- Soft outer surface for the left housing half of a cordless impact driver. It gives grip and takes knocks in 1 m falls.
- Datum: the tool's axis at the back of the housing; x forward, z up.
- It bonds to a 3 mm glass-filled nylon shell that may be sunk locally. The bare grip is 35 mm wide over both halves; the finished grip may be 40.
- Areas to cover: motor end, back and finger side of the grip, foot, and the cheek beside the nose.
- Keep clear: a 16 mm screw cap at (20.5, 0), whose face is 29.2 mm from the mid-plane; air slots 2.6 mm wide round it; the trigger's bay; the belt hook's seat; the wrist strap's 2 mm cord, which leaves the back of the foot on the mid-plane, above z = -153.
- At (5, -159.5) a 6.5 mm hexagon hole, shared with the other half, stores a bit of 6.35 mm across flats. The skin must hold it.
- The material can enter at one point only.
- Sweat, oil, dust. 200,000 a year.

The areas to cover are separate, yet there is one feed point. I mould TPE straight onto the shell as a second shot, in four pads. Three channels inside the shell, 4 mm wide, join them through 2.6 mm holes, so one shot fills everything.

The pads lie in a bed 0.7 mm deep, so their edges end against a step. On grip and foot they stand 0.5 mm proud, which makes the grip 36 mm wide. On the head they stand 1.1 mm proud, 1.8 mm thick in all, because falls land there.

Dimples 0.5 mm deep roughen the grip. Grooves follow the air slots, and a raised rim round the screw cap reaches 29 mm from the mid-plane, almost level with the cap's face.

In the bit hole, a strip on each upright flat narrows the gap to 6.1 mm at the parting, so a 6.35 mm bit is squeezed by 0.25 mm.

CAD program (build123d, mm):

```python
"""Left skin."""

import math
from bisect import bisect
from functools import cache
from itertools import accumulate, pairwise
from build123d import *

WALL = 3
RECESS = 0.7
CHANNEL = 1.7
CROWN = 2
DRAFT = 0.6
PROUD_HEAD = 1.1
PROUD_GRIP = 0.5
GROOVE_FLOOR = 0.2
BARREL = [  # x, top, bottom, half width, fullness
    (0.8, 10, -10, 7, 2.3), (1, 16, -18, 14, 2.7), (1.6, 22.5, -28, 21.5, 3), (9, 24.5, -33.5, 25, 3), (18, 26.5, -35, 26.5, 2.8), (34, 28, -33.5, 28.5, 2.5),
    (50, 29, -32, 29.5, 2.4), (68, 29.5, -30.5, 30, 2.3), (86, 29, -29, 30, 2.2), (102, 27.5, -28.5, 28.5, 2.1), (126, 24, -26, 25, 2.1)]
HANDLE = [  # from the foot to the crease on the barrel: x and z at the back, x and z at the front, half width, fullness at back and front
    (11, -175, 105, -175, 30.5, 7, 7), (11.5, -165, 105, -166, 30.5, 7, 7), (12.5, -155, 102.5, -158, 30.5, 7, 7), (13, -145, 96, -146.5, 30.5, 6.5, 6),
    (13.5, -138.5, 93, -144, 29.5, 5.5, 5), (14.5, -135, 76, -139.5, 24, 3.5, 3.4), (15.5, -131.5, 58, -136, 18.5, 2.6, 2.4), (16.5, -123, 57.5, -125, 17, 2.4, 2.3),
    (19.5, -108, 60.5, -111, 17, 2.3, 2.3), (22.5, -92, 66, -95, 17.5, 2.3, 2.3), (27, -73, 69, -79, 17.5, 2.3, 2.3), (28.5, -67, 71, -72.5, 17.5, 2.3, 2.4),
    (29.5, -60, 82, -70.5, 17.5, 2.3, 2.7), (30.5, -53, 83, -61, 17.5, 2.3, 2.8), (30.5, -45, 84, -52, 17.5, 2.3, 2.8), (26.5, -39.5, 85, -43, 18, 2.3, 2.8),
    (18, -36, 96, -40.5, 18.5, 2.4, 3), (6.5, -31, 108.5, -40.5, 19.5, 3, 3.2), (4.5, -27.5, 110, -27, 22, 3.6, 3.4), (5, -21, 112, -21, 25, 3.6, 3.8), (7, -10, 125, -12, 28.5, 2.9, 4),
    (8, -5, 125, -4, 28.5, 2.8, 3.4)]
ZIGZAG = [(95.5, 35), (89.5, 19), (108.5, 14.5), (105, -4), (97, -8.5), (104, -21.5), (109, -22), (112, -35), (150, -35), (150, 35)]  # all that lies ahead of the housing
PADS = [  # of the soft skin, on grip, fingers, foot and cheek: x, z, corner radius
    [(-8, 36), (29, 36), (38.5, 17.3), (43, 16.8), (44.8, 12.3), (41, 12.3), (45, 2.6), (48.5, 2.6), (48.5, -2.6), (45.5, -2.6), (42, -12.3), (45.5, -12), (44, -16), (39, -17.3),
     (36.5, -25.5, 2), (63.5, -38.5, 4), (59.5, -63, 3), (39.5, -66, 2), (34.5, -80.5, 4), (48, -96.5, 3), (38.5, -116.5, 6), (8, -130), (-8, -60)],
    [(78, -74), (70, -67.5, 2), (43, -70.3, 2), (39.5, -79, 3), (52.5, -96, 3), (43.5, -114.5, 8), (49.5, -129, 10), (57.5, -134.5), (70, -128)],
    [(-8, -133), (12, -136.5), (16.5, -140.3), (62, -145.5, 100), (86.5, -152.5, 3), (92.5, -174), (-8, -174)],
    [(87, 16.8, 1.5), (105.7, 12.8, 1.5), (103, -2.7, 1.5), (95.5, -7, 1), (85, 12.5, 1.5)]]
LINKS, LINK_WIDTH, LINK_HOLE = [((45, 0), (96, 0)), ((52, -60.5), (52, -73)), ((27, -117.5), (27, -145))], 4, 2.6  # channels inside the shell feed the other pads from the grip's
DIMPLES = [(26, -89, 4), (29, -93.5, 4), (32, -98, 3), (37.3, -94.8, 3), (40.5, -99.5, 2), (37.5, -53.5, 5), (33, -65, 2), (38.5, -37, 1), (36.5, -43, 1), (46.5, -36, 1), (44.5, -41.5, 1),
           (42, -48, 1), (41.5, -57.5, 1), (46, -53, 1), (53, -42.5, 1), (50, -47.5, 1), (49.5, -58.5, 1), (58, -48.5, 1), (54, -54, 1), (54, -104.5, 3), (48.5, -115, 1), (58, -101.5, 3),
           (34.5, -49, 1), (33.5, -57.5, 1), (28, -81, 1), (31.5, -29, 1), (31.5, -34, 1), (25, -32.5, 1), (53.5, -126, 1)]  # x, z, count
DIMPLE_PITCH, GRIP_RAKE, DIMPLE_R, DIMPLE_DEPTH = 8.3, 11, 2, 0.5
VENTS = [(21, 4, (14.5, 36), [(15.5, 21), (22.5, 34.5)]), (13.2, 3, (-5, 50), [(13, 21), (22.5, 33), (34.5, 38.5)]), (5.4, 0.5, (-5, 50), [(31.5, 35), (36.5, 41)])]  # z at the back, slope, groove, windows
GROOVE_WIDTH = 4
VENT_WIDTH = 2.6
BARE_SPAN = (3.5, 9)
BRUSH_X = 20.5
CAP_D = 16
RIM_D = 20.8
RIM_Y = 29
NOTCHES = (12, 19, 26)
FINGER_CREASE, FOOT_PANEL, FOOT_PANEL_Y = [(47.5, -81.5), (62.5, -99.5), (63.5, -98), (48.2, -80.8)], (-18, 20.5, -15.3, -11), 30.4
OUTLETS = [[(54.3, 20.7), (59.5, 20.1), (59, 16.8), (53.8, 16.8)], [(54.3, -14.3), (58.5, -13.7), (60.5, -18), (56.2, -19.4)]]
TRIGGER_BAY = [(112, -39.7), (78.5, -39.7, 6), (74.8, -56, 25), (80, -67.5), (112, -67.5)]
SCREWS = [(7, 19, 13, 12), (8, -24, 13, 16), (60, -25, 13, 19.5), (95.5, -30, 13, 15), (34, -90, 13, 12), (57.5, -87.5, 13, 11), (90, -149.5, 13, 24.5), (58, 26, 9.5, 7.5), (6.5, -148, 9.5, 6.5)]  # x, z, length, pilot depth
SCREW_D = 2.9
SCREW_SEAT = {13: 4.5, 9.5: 3.5}
FOOT = Pos(48.5, 0, -150) * Rot(0, 2.5, 0)  # hook screw, and the slope of the battery rails
SOLE = -17.5
CEILING = -7.5
HOOK_SLOT = 9.5
HOOK_SEAT = 29
NUT_SEAT = 27
LUG, LUG_HALF, LUG_SKIN, BIT_HOLE = [(24, -137), (15.5, -137), (11, -142.5), (-2, -143.3), (-2, -166), (24, -169)], 8, PROUD_GRIP + RECESS, (5, -159.5)
BIT_AF, BIT_GRIP, BIT_NUB, BIT_DRAFT = 6.5, 6.1, 2.4, 3  # two nubs of the soft skin grip a spare ISO 1173 bit, 6.35 across flats
SWITCH_Z = -52
TRIGGER_X, TRIGGER_TRAVEL, TRIGGER_WIDTH, TRIGGER_TOP, TRIGGER_BOTTOM, TRIGGER_RIB = 74.1, 8, 18, 12, -15.2, 12
TRIGGER_STOP = Vector(TRIGGER_X + TRIGGER_RIB + 0.1, SWITCH_Z + TRIGGER_TOP + 0.2)  # where its rib lands on the housing
SLIDER = Pos(68.3, 0, -32.7) * Rot(0, -6, 0)
SLIDER_SPAN = 13.5
SLIDER_RADII = (3.3, 2.3)
LIGHT_X = 101.3
LIGHT_Z = -32.5
LENS_D = 4.4
HOOK_TONGUE = (9, 16.5)
CORD_D = 2


def polar(r, angle, z=0):
    return Vector(r * math.cos(math.radians(angle)), r * math.sin(math.radians(angle)), z)


def mix(a, b, t):
    return [u + (v - u) * t for u, v in zip(a, b)]


def outline(points, radius=0, grow=0):
    """A closed polygon, grown all round, with rounded corners."""
    wire = Wire.make_polygon(points)
    face = Face(wire.offset_2d(grow, Kind.INTERSECTION) if grow else wire)
    return face.fillet_2d(radius, face.vertices()) if radius else face


def rounded(points):
    """A closed polygon; a third number is that corner's radius."""
    face = outline([p[:2] for p in points])
    for x, z, radius in (p for p in points if len(p) > 2):
        face = face.fillet_2d(radius, [face.vertices().sort_by_distance((x, z, 0))[0]])
    return face


def box(x0, x1, z0, z1):
    return [(x0, z0), (x1, z0), (x1, z1), (x0, z1)]


def hexagon(across_flats, x=0, z=0):
    return [tuple(polar(across_flats / math.sqrt(3), 30 + 60 * k) + Vector(x, z)) for k in range(6)]


def prism(side_view, near=0, far=40, draft=DRAFT, true=None):
    """A side view drawn out from the parting, from y = -near to -far. It is true to size at y = -true, and widens outward by the draft."""
    face = side_view if isinstance(side_view, Face) else outline(side_view)
    solid = Solid.extrude(Plane.XZ.offset(near) * face, (0, near - far, 0))
    sides = [f for f in solid.faces() if abs(f.normal_at().Y) < 0.5]
    return solid.draft(sides, Plane.XZ.offset(near if true is None else true), -draft) if draft else solid


def peg(x, z, d, near=0, far=40, draft=DRAFT):
    return Solid.make_cone(d / 2, d / 2 + (far - near) * math.tan(math.radians(draft)), far - near, Plane((x, -near, z), (1, 0, 0), (0, -1, 0)))


ALONG_X = Rot(0, 90, 0)


def eased(rows, step=4):
    """Rows at even steps on the smooth curves that the given rows guide."""
    for _ in range(4):
        rows = [rows[0], *(mix(a, b, t) for a, b in pairwise(rows) for t in (0.25, 0.75)), rows[-1]]
    run = [0, *accumulate(math.dist(a[:5], b[:5]) for a, b in pairwise(rows))]
    count = round(run[-1] / step)
    spots = [(bisect(run, s := run[-1] * k / count) - 1, s) for k in range(count)]
    return [*(mix(rows[i], rows[i + 1], (s - run[i]) / (run[i + 1] - run[i])) for i, s in spots), rows[-1]]


def arch(x0, z0, x1, z1, half, n0, n1):
    """Half a section, from one point of the parting round to the other."""
    points = []
    for way in (polar(1, 9 * k) for k in range(21)):
        n = n0 + (n1 - n0) * (1 - way.X) / 2
        p = way / (abs(way.X) ** n + abs(way.Y) ** n) ** (1 / n)
        x, z = mix((x0, z0), (x1, z1), (1 - p.X) / 2)
        points.append(Vector(x, -half * p.Y, z))
    return points


def lofted(rows, depth):
    """The right half of a smooth body, crowned for draft, so deep under its surface."""
    net, grid = [arch(*row) for row in eased(rows)], []
    for i, line in enumerate(net):
        before, after, points = net[max(i - 1, 0)], net[min(i + 1, len(net) - 1)], []
        for k, p in enumerate(line):
            inward = (after[k] - before[k]).cross(line[k + 1] - line[k - 1] if 0 < k < 20 else Vector(0, k - 10, 0)).normalized()
            points.append(p + inward * depth - Vector(inward.X, 0, inward.Z) * p.Y * math.tan(math.radians(CROWN)))
        if i in (0, len(net) - 1):
            flat = (points[20] - points[0]).cross(points[10] - points[0]).normalized()
            points = [p - flat * (p - points[0]).dot(flat) for p in points]
        grid.append([points[0] * 2 - points[1], *points, points[20] * 2 - points[19]])
    surface = Face.make_surface_from_array_of_points(grid, 0.06, min_deg=3)
    start, back, end, front = surface.edges()
    ends = [Face(Wire([edge, Edge.make_line(edge @ 1, edge @ 0)])) for edge in (start, end)]
    return Solid(Shell([surface, *ends, Face.make_surface_from_curves(back, front.reversed())])).split(Plane.XZ)


@cache
def barrel(depth):
    return lofted([(x, top, x, bottom, half, n, n) for x, top, bottom, half, n in BARREL], depth)


@cache
def body(depth, head=None):
    """Barrel, handle and lug, so deep under the hard shell's surface; the barrel may have a depth of its own."""
    with BuildPart() as whole:
        add([barrel(head or depth), lofted(HANDLE, depth)])
        if depth <= RECESS:
            lug = prism(outline(LUG, 4 - depth, -depth), 0, LUG_HALF - depth, -CROWN)
            add(lug.fillet(1.5 - depth, lug.faces().sort_by(Axis.Y)[0].edges()))
    return whole.part


def skin_spot(x, z):
    """Place and normal on the soft skin's surface."""
    return min(body(-PROUD_GRIP, -PROUD_HEAD).find_intersection_points(Axis((x, 0, z), (0, -1, 0))), key=lambda hit: hit[0].Y)


def vent(z, slope, span, side, width):
    return [(x, side * (z - x * math.tan(math.radians(slope)) + edge)) for x, edge in box(*span, -width / 2, width / 2)]


def slider_section(play=0):
    back, front = (r + play for r in SLIDER_RADII)
    touch = math.degrees(math.acos((back - front) / SLIDER_SPAN))
    a, b, c, d = (polar(r, way * touch) + Vector(x, 0) for x, r, way in ((0, back, 1), (0, back, -1), (SLIDER_SPAN, front, -1), (SLIDER_SPAN, front, 1)))
    return Face(Wire([Edge.make_three_point_arc(a, (-back, 0), b), Edge.make_line(b, c), Edge.make_three_point_arc(c, (SLIDER_SPAN + front, 0), d), Edge.make_line(d, a)]))


def bit_nubs(grow=0):
    """A strip down each upright flat of the bit hole."""
    x, z = BIT_HOLE
    return [outline(box(x + way * (BIT_GRIP / 2 - grow), x + way * (BIT_GRIP / 2 + LUG_SKIN), z - BIT_NUB / 2 - grow, z + BIT_NUB / 2 + grow)[::way]) for way in (1, -1)]


def hook_seat(rim=0):
    return outline(box(-5.3, 5.3, -5.5, 20), 5.2 + rim, rim)


def link_strips(grow=0):
    reach = LINK_WIDTH / 2 + grow
    return [prism(box(x0 - reach, x1 + reach, z1 - reach, z0 + reach), -1, 40, -DRAFT, -skin_spot(x0, z0)[0].Y) for (x0, z0), (x1, z1) in LINKS]


@cache
def channels(play=0):
    return Compound(link_strips()) & Pos(0, -play, 0) * body(CHANNEL)


def link_holes():
    return [peg(x, z, LINK_HOLE, -skin_spot(x, z)[0].Y - 2 * WALL) for link in LINKS for x, z in link]


@cache
def pad_zones():
    grip, finger, foot, cheek = map(rounded, PADS)
    grip -= [outline(vent(z, slope, BARE_SPAN, side, GROOVE_WIDTH - 0.8)) for z, slope, *_ in VENTS[1:] for side in (1, -1)]
    grip -= [outline(vent(z, slope, (windows[0][0] + 2, windows[-1][1] - 2), side, VENT_WIDTH - 0.3)) for z, slope, _, windows in VENTS for side in (1, -1)]
    return Compound([*(prism(pad.face(), -1, true=15) for pad in (grip, finger, cheek)), prism(foot, -1, true=15) - FOOT * prism(hook_seat(0.5), -2, 41, -DRAFT, HOOK_SEAT)])


def skin_bed(play=0):
    """All that lies over the floor on which the soft skin is moulded."""
    return pad_zones() - (Pos(0, play, 0) * body(RECESS) - [prism(nub, -1, 10, BIT_DRAFT, 0) for nub in bit_nubs(0.3)])


@cache
def skin_top():
    """The soft skin's surface, with its grooves, notches and dimples, and the rim round the brush cap."""
    grooves = [prism(vent(z, slope, span, side, GROOVE_WIDTH), 7, true=25) for z, slope, span, _ in VENTS for side in (1, -1)]
    notches = [prism(box(x, x + 1.5, 24, 35), -1, 15, CROWN) for x in NOTCHES]
    places = [Vector(x, 0, z) + Vector(0, 0, -k * DIMPLE_PITCH).rotate(Axis.Y, GRIP_RAKE) for x, z, count in DIMPLES for k in range(count)]
    dimples = [Solid.make_sphere(DIMPLE_R, Plane(p + normal * (DIMPLE_R - DIMPLE_DEPTH))) for p, normal in (skin_spot(p.X, p.Z) for p in places)]
    with BuildPart() as top:
        add(body(-PROUD_GRIP, -PROUD_HEAD))
        add([Compound(grooves + notches) - barrel(-GROOVE_FLOOR), prism(FINGER_CREASE, 5, true=15) - lofted(HANDLE, -GROOVE_FLOOR)], mode=Mode.SUBTRACT)
        add(peg(BRUSH_X, 0, RIM_D, 22, RIM_Y, -CROWN))
        add([*dimples, FOOT * prism(outline(box(*FOOT_PANEL), 2), FOOT_PANEL_Y, draft=CROWN)], mode=Mode.SUBTRACT)
    return top.part


@cache
def openings():
    """What is cut through shell and skin alike."""
    controls = [prism(ZIGZAG, -1), prism(rounded(TRIGGER_BAY), -1), SLIDER * prism(slider_section(0.15), 10), peg(BRUSH_X, 0, CAP_D + 0.3, 18)]
    air = [*(prism(vent(z, slope, span, side, VENT_WIDTH), 12, true=25) for z, slope, _, windows in VENTS for span in windows for side in (1, -1)), *(prism(p, 12, true=25) for p in OUTLETS)]
    mouth = prism([(-41, SOLE - 4), (-38, SOLE), (44.5, SOLE), (48, SOLE + 4), (47.5, CEILING + 0.5), (90, CEILING + 0.5), (90, -35), (-41, -35)], -1, true=15)
    tongues = [prism(box(way * (HOOK_TONGUE[0] - 0.2), way * (HOOK_TONGUE[1] + 0.2), HOOK_SLOT - 0.85, HOOK_SLOT + 0.85), 18) for way in (1, -1)]
    hook = prism(hook_seat(), HOOK_SEAT).fuse(peg(0, 0, 3.4, NUT_SEAT - 1), prism(box(-17, 17, HOOK_SLOT - 1, HOOK_SLOT + 1), 23.5), *tongues)
    bit = prism((outline(hexagon(BIT_AF, *BIT_HOLE)) - bit_nubs()).face(), -1, 10, BIT_DRAFT, 0)
    return [*controls, *air, FOOT * mouth, FOOT * hook, bit]


def screw_holes(left):
    return [] if left else [peg(x, z, 6, SCREW_SEAT[length]).fuse(peg(x, z, SCREW_D + 0.2, -1, SCREW_SEAT[length])) for x, z, length, _ in SCREWS]


def passages():
    """For trigger, lens and the strap's cord: open to the parting, they run out through the wall."""
    back, z0, z1 = TRIGGER_X - TRIGGER_TRAVEL + 0.9, SWITCH_Z + TRIGGER_BOTTOM - 0.2, TRIGGER_STOP.Y
    trigger = prism([(back, z0), (100, z0), (100, z1), (TRIGGER_STOP.X, z1), (TRIGGER_STOP.X, z1 + 5), (back, z1 + 5)], 0, TRIGGER_WIDTH / 2 + 0.25, -DRAFT, 9)
    lens = (Pos(LIGHT_X, 0, LIGHT_Z) * ALONG_X * Solid.make_cylinder(LENS_D / 2 + 0.1, 12)).split(Plane.XZ)
    return [trigger, lens, prism([(-5, -153), (11.8, -153), (11.8, -144), (7, -139), (-5, -139)], 0, CORD_D / 2 + 0.3, -DRAFT) - peg(*SCREWS[-1][:2], 5.6, -1)]


@cache
def shared_skin():
    with BuildPart() as skin:
        add(skin_bed())
        add(channels() + link_holes() - body(WALL))
        add(skin_top(), mode=Mode.INTERSECT)
        add([*openings(), *passages()], mode=Mode.SUBTRACT)
    return skin.part


left = True
shape = shared_skin() - screw_holes(left)
left = left

result = shape.mirror(Plane.XZ) if left else shape
```
